The piston of an electric cylinder joins the ball nut to the hollow rod and guides both in a 40 mm bore; 360 a year. Heights are from its lower face.
- Ball nut, from below: 28 mm across and 32 long, then a 10 mm nose, M26 × 1.5. Its open upper end takes the grease.
- Rod, from above: M22 × 1, 13 mm long with its neck, under a 25 mm shoulder.
- Guide strips: PTFE, 8 × 1.5 mm, two.
- End stops: rubber rings, 37 × 27 mm, which meet both end faces.
- Grease nipple: in the barrel's wall. With the piston on the front stop it lies 3 mm below the piston's top. The rod may have turned to any angle.

Force is 4.05 kN both ways at 250 mm/s. Air must pass from one side to the other, but not by the grease's way. Neither thread may unscrew.

Nut and rod must share an axis, so everything round is turned from 6061-T6. Nut seat, both threads and a relief between them add up to 58 mm. Where the wall is thinnest between the threads, 37 mm outside and 26.4 inside, 4.05 kN gives about 8 MPa.

The strip grooves lie near the ends, at 4 and 44 mm, for the longest guidance. The body is 39.4 mm and stays off the bore.

The grease enters a ring groove at 55 mm, which faces the nipple at any angle. A 2.5 mm cross hole and a 3 mm hole drilled from the top lead to the relief over the nut's open end. The front stop covers only part of that hole's mouth, so a small pocket round the rod fills first.

The air takes a flat-bottomed slot up to 42 mm, then a 2.5 mm hole under the upper strip and the grease groove.

Two M4 set screws, at 37 and 49 mm, lock the threads. The upper one hides under its strip, so it goes in first.

CAD program (OpenSCAD, mm):

```openscad
// Piston.

$fn = 96;
eps = 0.01;

LEAD_IN = 0.5;
BORE = 40;
NIPPLE_DOWN = 15;
FRONT_SPIGOT = 8;
BUFFER_T = 4;
ROD_THREAD = 22;
PISTON_D = 39.4;
PISTON_L = 58;
STRIP_SEAT = 37;
STRIP_W = 8;
STRIPS = [4, 44];
PISTON_LOCKS = [37, 49];  // set screws on the threads of nut and rod
GREASE_GROOVE = 36;
GREASE_W = 3;
GREASE_Z = PISTON_L + BUFFER_T + FRONT_SPIGOT - NIPPLE_DOWN;
GREASE_D = 3;
GREASE_R = 13.5;
GREASE_DEPTH = 15;
GREASE_FEED = 2.5;
// the air passes under the upper strip and the grease groove
AIR_SLOT_W = 6;
AIR_SLOT_R = 15.5;
AIR_SLOT_L = 42;
AIR_D = 2.5;
AIR_R = 15.8;
AIR_DEPTH = 20;
PISTON_GROOVES = [
    for (z = STRIPS) [STRIP_SEAT, z, STRIP_W],
    [GREASE_GROOVE, GREASE_Z - GREASE_W / 2, GREASE_W]
];
// flangeless ball nut with an M26 x 1.5 nose
NUT_D = 28;
NUT_L = 32;
NOSE_D = 26;
NOSE_L = 10;
NOSE_RELIEF = 3;
NUT_SEAT = NUT_D + 0.1;
NOSE_RELIEF_D = NOSE_D + 0.4;

nose_end = NUT_L + NOSE_L;

// A turned piece, from the (diameter, z) of its half section.
module turned(points) {
    rotate_extrude()
        polygon([for (p = points) [p[0] / 2, p[1]]]);
}

module body() {
    turned([
        [0, 0], [PISTON_D - 2 * LEAD_IN, 0], [PISTON_D, LEAD_IN],
        [PISTON_D, PISTON_L - LEAD_IN], [PISTON_D - 2 * LEAD_IN, PISTON_L], [0, PISTON_L]
    ]);
}

// Seat of the ball nut, thread of its nose, relief and rod thread.
module stepped_bore() {
    turned([
        [0, -eps], [NUT_SEAT + 2 * LEAD_IN + 2 * eps, -eps], [NUT_SEAT, LEAD_IN],
        [NUT_SEAT, NUT_L], [NOSE_D, NUT_L],
        [NOSE_D, nose_end], [NOSE_RELIEF_D, nose_end],
        [NOSE_RELIEF_D, nose_end + NOSE_RELIEF], [ROD_THREAD, nose_end + NOSE_RELIEF],
        [ROD_THREAD, PISTON_L + eps], [0, PISTON_L + eps]
    ]);
}

module groove(seat, z, width) {
    turned([[seat, z], [BORE, z], [BORE, z + width], [seat, z + width]]);
}

module air_slot() {
    translate([AIR_SLOT_R, 0, 0])
        rotate([90, 0, 90])
            linear_extrude(BORE / 2)
                hull()
                    for (s = [-1, 1])
                        translate([0, s * (AIR_SLOT_L - AIR_SLOT_W / 2)])
                            circle(d = AIR_SLOT_W);
}

// A drilled hole along +z, with its mouth at the origin.
module drilled(d, depth) {
    turned([[0, -eps], [d, -eps], [d, depth], [0, depth + 0.3 * d]]);  // the drill's point
}

difference() {
    body();
    stepped_bore();

    for (g = PISTON_GROOVES)
        groove(g[0], g[1], g[2]);

    air_slot();

    // grease hole and its feed to the groove
    translate([0, GREASE_R, PISTON_L])
        rotate([180, 0, 0])
            drilled(GREASE_D, GREASE_DEPTH);
    translate([0, GREASE_GROOVE / 2, GREASE_Z])
        rotate([90, 0, 0])
            drilled(GREASE_FEED, GREASE_GROOVE / 2 - GREASE_R);

    // air hole
    translate([AIR_R, 0, PISTON_L])
        rotate([180, 0, 0])
            drilled(AIR_D, AIR_DEPTH);

    for (z = PISTON_LOCKS)
        translate([-PISTON_D / 2, 0, z])
            rotate([0, 90, 0])
                cylinder(d = 4, h = 2 * 10, center = true);  // M4
}
```
